This bed guides the furnace (about 1.2 kg) across its table, 10 mm of travel, 170 N peak. Datum: underside, guide centre, x along travel, motor at −x.
- Two rails, 45 × 6 × 6: centred at x −7, seats 16 up, roller rows at y ±26, three M2 each, y ±22.5, 15 pitch.
- Screw axis 20 up, bearing block's foot 10: M3 at x −42, y ±18; 4 mm pins at y ±11.
- Motor bracket against x −72: M4 at y ±26, pins at y ±6, 5.5 up.
- M4 stop pins at x −30 and 4, y 15.
- Switch board: M2 at x −20 and 10, y −35.
- Carriage, under an 8 mm plate: tapped M4 at x −25 and 31, y −12 and 76.
- Air cylinder beside the guide, 9 above the underside: tapped M3 at x −17.5, y 46.3 and 60.7, reached from below.

Ten a year.

The carriage has its far screws at y 76, while the guide needs only y ±41. So the base is a 10 mm floor with a wing out to y 82, milled from one 6061 plate. The wing carries the air cylinder too, and its top is milled down 1 mm to put the cylinder at its 9 mm.

The rail beds are short, 43.5 mm, and stand 16 mm up, with shoulders at y ±20 that rise 2 mm beside the rails. Seats and shoulders are cut in one clamping so that the rails lie parallel.

Toward the motor the floor runs on as a tongue to x −72, whose end face takes the bracket's screws and pins. The corner between tongue and wing has a 6.5 mm radius for an ordinary cutter.

The cylinder's screw heads are sunk in the underside, so it goes on before the base does.

The model, in CadQuery:

```python
"""Cross base."""

import cadquery as cq


def both(half):
    """From -half to +half."""
    return (-half, half)


def grid(us, vs):
    return [(u, v) for u in us for v in vs]


PITCH = {2: 0.4, 3: 0.5, 4: 0.7}
LEAD_IN, REAM_STOCK, REAM_ROOM = 0.4, 0.2, 0.8
DOWEL_D = 4
DOWEL_LENGTH = 8
BUMPER_THREAD = 4
BUMPER_Y = 15
WAY, HALF = 26, 41
RAIL_AT = -7
FLOOR = 10
SIDE_TOP = 15
RAIL_SEAT = 16
RIB_TOP = RAIL_SEAT + 2
CHANNEL = 37
RAIL_WIDTH = 6
RAIL_GAP = 0.5
RAIL_PITCH = 15
RAIL_HOLES = -3.5


def thread(body, plane, points, size, depth):
    """A blind tapped hole, drilled three pitches deeper."""
    return (
        body.copyWorkplane(cq.Workplane(plane))
        .pushPoints(points).hole(size, depth)
        .pushPoints(points).hole(size - PITCH[size], depth + 3 * PITCH[size])
    )


def dowel_holes(body, plane, points):
    """A blind reamed seat with a lead-in, drilled a little deeper."""
    depth = DOWEL_LENGTH / 2 + 0.2
    return (
        body.copyWorkplane(cq.Workplane(plane))
        .pushPoints(points).cskHole(DOWEL_D, DOWEL_D + 2 * LEAD_IN, 90, depth)
        .pushPoints(points).hole(DOWEL_D - REAM_STOCK, depth + REAM_ROOM)
    )


tongue, left, right, front = -72, 46, -38, 82

# floor, a little lower in front
body = (
    cq.Workplane("XY")
    .polyline([(tongue, -HALF), (left, -HALF), (left, front), (right, front), (right, HALF), (tongue, HALF)])
    .close()
    .extrude(FLOOR)
    .edges(cq.selectors.NearestToPointSelector((right, HALF, FLOOR / 2)))
    .fillet(6.5)
)
step = cq.Workplane("XY", origin=(tongue, HALF, FLOOR - 1)).box(left - tongue, front - HALF, 1, centered=False)
body = body.cut(step)

# guide bed; the limit board lies beside the rail on the -y side
inner, rail, edge = CHANNEL / 2, WAY - RAIL_WIDTH, WAY - RAIL_GAP
section = [(inner, FLOOR), (inner, RIB_TOP), (rail, RIB_TOP), (rail, RAIL_SEAT), (edge, RAIL_SEAT)]
x0, x1 = RAIL_AT - 22.5, RAIL_AT + 21
for way, side in (
    (-1, [(edge, FLOOR)]),
    (1, [(edge, SIDE_TOP), (HALF, SIDE_TOP), (HALF, FLOOR)]),
):
    bed = (
        cq.Workplane("YZ", origin=(x0, 0, 0))
        .polyline([(way * y, z) for y, z in section + side])
        .close()
        .extrude(x1 - x0)
    )
    body = body.union(bed)

rail_plane = cq.Plane(origin=(0, 0, RAIL_SEAT), xDir=(1, 0, 0), normal=(0, 0, 1))
floor_plane = cq.Plane(origin=(0, 0, FLOOR), xDir=(1, 0, 0), normal=(0, 0, 1))
bracket_plane = cq.Plane(origin=(tongue, 0, 5.5), xDir=(0, 1, 0), normal=(-1, 0, 0))
under_plane = cq.Plane(origin=(0, 0, 0), xDir=(1, 0, 0), normal=(0, 0, -1))

# rails
rail_xs = [RAIL_AT - RAIL_PITCH, RAIL_AT, RAIL_AT + RAIL_PITCH]
body = thread(body, rail_plane, grid(rail_xs, both(WAY + RAIL_HOLES)), 2, 4.9)

# screw block
body = thread(body, floor_plane, grid([-42], both(18)), 3, 6)
body = dowel_holes(body, floor_plane, grid([-42], both(11)))

# bumpers
body = (
    body.copyWorkplane(cq.Workplane(floor_plane))
    .pushPoints([(-30, BUMPER_Y), (4, BUMPER_Y)])
    .hole(BUMPER_THREAD, FLOOR)
)

# limit board
body = thread(body, floor_plane, [(-20, -35), (10, -35)], 2, 4.2)

# motor bracket
body = thread(body, bracket_plane, grid(both(26), [0]), 4, 9.9)
body = dowel_holes(body, bracket_plane, grid(both(6), [0]))

# adapter screws, counterbored from above
body = (
    body.copyWorkplane(cq.Workplane(floor_plane))
    .pushPoints(grid([-25, 31], [-12, 76]))
    .cboreHole(4.5, 7.5, FLOOR - 5.5, FLOOR)
)

# cylinder screws, counterbored from below
body = (
    body.copyWorkplane(cq.Workplane(under_plane))
    .pushPoints([(-17.5, -46.3), (-17.5, -60.7)])
    .cboreHole(3.4, 6, 4, FLOOR - 1)
)

result = body
```
